A small air valve shuts when a spring presses its steel plunger towards a raised aluminium seat, and this part makes the joint tight. The seat is a flat ring, 2.5 mm inside and 3 mm outside; the plunger's end is 5.4 mm across, stops 1.5 mm above the seat, may sit 0.25 mm off centre, and has a blind hole 3 mm wide and 1.5 mm deep. The spring gives 0.9 N and engine vacuum adds up to 0.5 N, in air with traces of fuel and oil at -30 to 120 °C. 200,000 are needed per year.

Steel on aluminium would leak at under a newton, so the face is rubber. FKM stands the fuel, the oil and 120 °C, though it stiffens in hard frost. Common grades do so from about -15 °C and would not bed on the seat at -30 °C, so the order must name a low-temperature grade, with a TR10 of -30 °C or lower.

The seat's ring has an area of 2.2 mm². The spring alone presses on it with 0.9 / 2.2 = 0.4 MPa, and with full vacuum it is 0.65 MPa: enough to bed soft rubber, and little enough not to cut it.

The disc is 5 mm across. It overlaps the seat by 1 mm all round, four times the plunger's possible offset, and stays 0.2 mm inside the plunger's edge. Its 1.5 mm thickness fills the given gap.

A stem fills the plunger's hole. The rubber is pressed and cured directly on the steel, which saves handling a loose piece this small. The hole is straight and gives the stem no hold, so the steel must first be cleaned and coated with a bonding agent for FKM. As the plunger lifts, the vacuum's 0.5 N pulls on the disc's 19.6 mm² with only 0.03 MPa, which such a bond bears easily. The sealing face has to come out free of flash.

CAD program (OpenSCAD, mm):

```openscad
// Plunger tip.

$fn = 96;

TIP_T = 1.5;
TIP_STEM = 3;
NOSE = 5.4;

eps = 0.01;

union() {
    translate([0, 0, -TIP_T])
        cylinder(h = TIP_T, d = NOSE - 0.4);
    translate([0, 0, -eps])
        cylinder(h = TIP_T + eps, d = TIP_STEM);
}
```
